A robot's turret must be stopped at the ends of its turn by a pin in the fixed base. The iron base has a vertical reamed hole, Ø20 and 38 mm deep, 156 mm from the turning axis and vented below. Measured from the hole's mouth, a dog on the turret passes from 18 to 41 mm up, and the turret's underside is at 41 mm. A polyurethane sleeve with a 19.5 mm bore is stretched over whatever stands out. The drive can push with 1,000 N m, which the pin must bear without lasting harm; in a harder overrun it should bend and then be replaced from above, through a Ø30 hole in the turret. Dry factory air; 400 a year.

The push is 1,000 / 0.156 = 6.4 kN. I make the pin 75 mm long, so 37 stand out: 19 mm of overlap with the dog, and 4 mm free under the turret. The force acts about 27.5 mm above the mouth, and a Ø20 section then sees 6,400 × 27.5 / 785 = 224 MPa. S355 bears that. At this thickness it starts to yield at 345 MPa, which means about 9.8 kN, or 1,500 N m on the axis. I leave it unhardened so that it bends and doesn't snap.

It is turned from bar at Ø20.04 for a press fit, with a 2 mm long taper at the foot to start it in the hole. An M8 thread, 12 deep in the top, takes a puller. The press is about 105 MPa over 36 mm of length, so at a friction of 0.12 it takes some 28 kN to draw the pin. The puller's screw must therefore be of class 12.9, which is good for 35 kN; one of class 8.8 is good for only 21. Blackening gives some protection against rust without upsetting the fit.

CAD program (CadQuery, mm):

```python
"""Stop pin. Its foot is z = 0, so the mouth of its hole lies at z = 75."""

import cadquery as cq

PIN_PRESS = 0.04  # what a pressed pin is larger than its reamed hole
LEAD = 0.5  # lead-in chamfer of seats and spigots
PITCH = {3: 0.5, 4: 0.7, 5: 0.8, 6: 1, 8: 1.25, 10: 1.5, 12: 1.75, 16: 2}

STOP_PIN = (20, 75)
STOP_PIN_THREAD = (8, 12)  # for a puller

r, length = (STOP_PIN[0] + PIN_PRESS) / 2, STOP_PIN[1]

d, depth = STOP_PIN_THREAD
core = round(d - PITCH[d] + 0.01, 1)  # Diameter of the drill.
drilled = depth + 3 * PITCH[d]  # Depth of the drill's full diameter.

pin = (
    cq.Workplane("XZ")
    .polyline([(0, 0), (r - LEAD, 0), (r, 2), (r, length - 1), (r - 1, length), (0, length)])
    .close()
    .revolve(360, (0, 0), (0, 1))
)

# Threads are plain, at their major diameter.
pin = pin.faces(">Z").workplane(origin=(0, 0, length)).cboreHole(core, d, depth, drilled)

result = pin
```
